- Leads thirteen cables (three of 6 mm, ten of 5.5 mm) up the middle of a robot's base joint, and keeps them off the spinning reducer. It stands still with the base.
- Datum: the top of the base's deck, heights upward.
- The deck is 13 mm thick, with a 44 mm recess 3 mm deep and a 36 mm hole through it.
- The reducer is bolted onto the deck and covers the recess. Its 37 mm bore runs up to 58 mm, and part of it turns at 1,200 rpm.
- An oil seal 35 × 45 × 7 sits in the shoulder at 69 to 76 mm and turns ±170° round the tube. Above it a 37 mm hole ends at the shoulder's floor, at 78 mm.
- Grease outside, cables rubbing inside. 400 a year.

The seal decides the material: its lip needs a smooth, wear-resistant 35 mm surface, so the tube is turned from C45 bar and blackened. That outside also leaves 1 mm all round in the reducer's 37 mm bore.

Turning alone leaves a fine spiral, which can carry grease past the lip. The band from 67 to 78 mm must therefore be plunge-ground to Ra 0.2 to 0.8 µm before blackening. It needs no hardening: the shoulder turns at 200° a second at most, so the lip slides at only 17.5 × 3.49 = 61 mm/s.

A 32 mm bore leaves a 1.5 mm wall, and the cables fill (3 × 6² + 10 × 5.5²) / 32² = 40% of it, which lets them twist.

A flange 3 mm thick fills the deck's recess. The reducer traps it there, so the tube needs no screws. Liquid sealant round the flange keeps grease out of the deck's 36 mm hole, and keeps the tube from turning with the seal.

The tube reaches 85 mm above the deck, 7 mm past the shoulder's floor, and 5 mm below the deck's underside. The cables therefore bend over its rounded mouths and not over the edges of the castings' holes.

Chamfers of 0.5 mm would leave corners that wear the jackets of the twisting cables. Both ends are therefore rounded right across the 1.5 mm wall, at 0.74 mm radius, and polished before blackening. The seal's lip is narrower than 35 mm until it is stretched, and could still catch on so short a round, so a thin tapered cap goes over the top end while the shoulder is lowered on. The cap's wall is 0.3 mm, so that it passes the 37 mm holes, and it is lifted off from inside the shoulder.

The model, in FreeCAD:

```python
"""J1 guard tube. z = 0 is the flange's underside, 3 mm below the top of the deck."""

import math
import FreeCAD as App
import Part
from FreeCAD import Vector

FIT = 0.04  # comes off every spigot and shaft that slips into its hole; twice off the large ones
LEAD = 0.5  # lead-in chamfer
TUBE1 = dict(d=35, bore=32, flange=44, thick=3, below=15, above=85)


def rounded(r, z, inward, up, radius):
    """An arc that rounds the (r, z) corner; inward and up (1 or -1) point into the wall along x and z."""
    short = radius * (1 - math.sqrt(0.5))
    return Part.Arc(
        Vector(r, 0, z + up * radius),
        Vector(r + inward * short, 0, z + up * short),
        Vector(r + inward * radius, 0, z),
    ).toShape()


def line(r1, z1, r2, z2):
    return Part.LineSegment(Vector(r1, 0, z1), Vector(r2, 0, z2)).toShape()


tube = TUBE1
thick = tube["thick"]
bottom = -tube["below"]
top = thick + tube["above"]
outer = tube["d"] / 2
inner = tube["bore"] / 2
flange = tube["flange"] / 2 - FIT
mouth = (tube["d"] - tube["bore"]) / 4 - 0.01  # rounds each end across the wall, for the cables; the two fillets may not quite meet

outside = Part.makePolygon([Vector(r, 0, z) for r, z in [
    (outer, bottom + mouth),
    (outer, 0),
    (flange - LEAD, 0),
    (flange, LEAD),
    (flange, thick - LEAD),
    (flange - LEAD, thick),
    (outer, thick),
    (outer, top - mouth),
]])

profile = Part.Wire(outside.Edges + [
    rounded(outer, top, -1, -1, mouth),
    line(outer - mouth, top, inner + mouth, top),
    rounded(inner, top, 1, -1, mouth),
    line(inner, top - mouth, inner, bottom + mouth),
    rounded(inner, bottom, 1, 1, mouth),
    line(inner + mouth, bottom, outer - mouth, bottom),
    rounded(outer, bottom, -1, 1, mouth),
])

result = Part.Face(profile).revolve(Vector(0, 0, 0), Vector(0, 0, 1), 360)
Part.show(result)
```
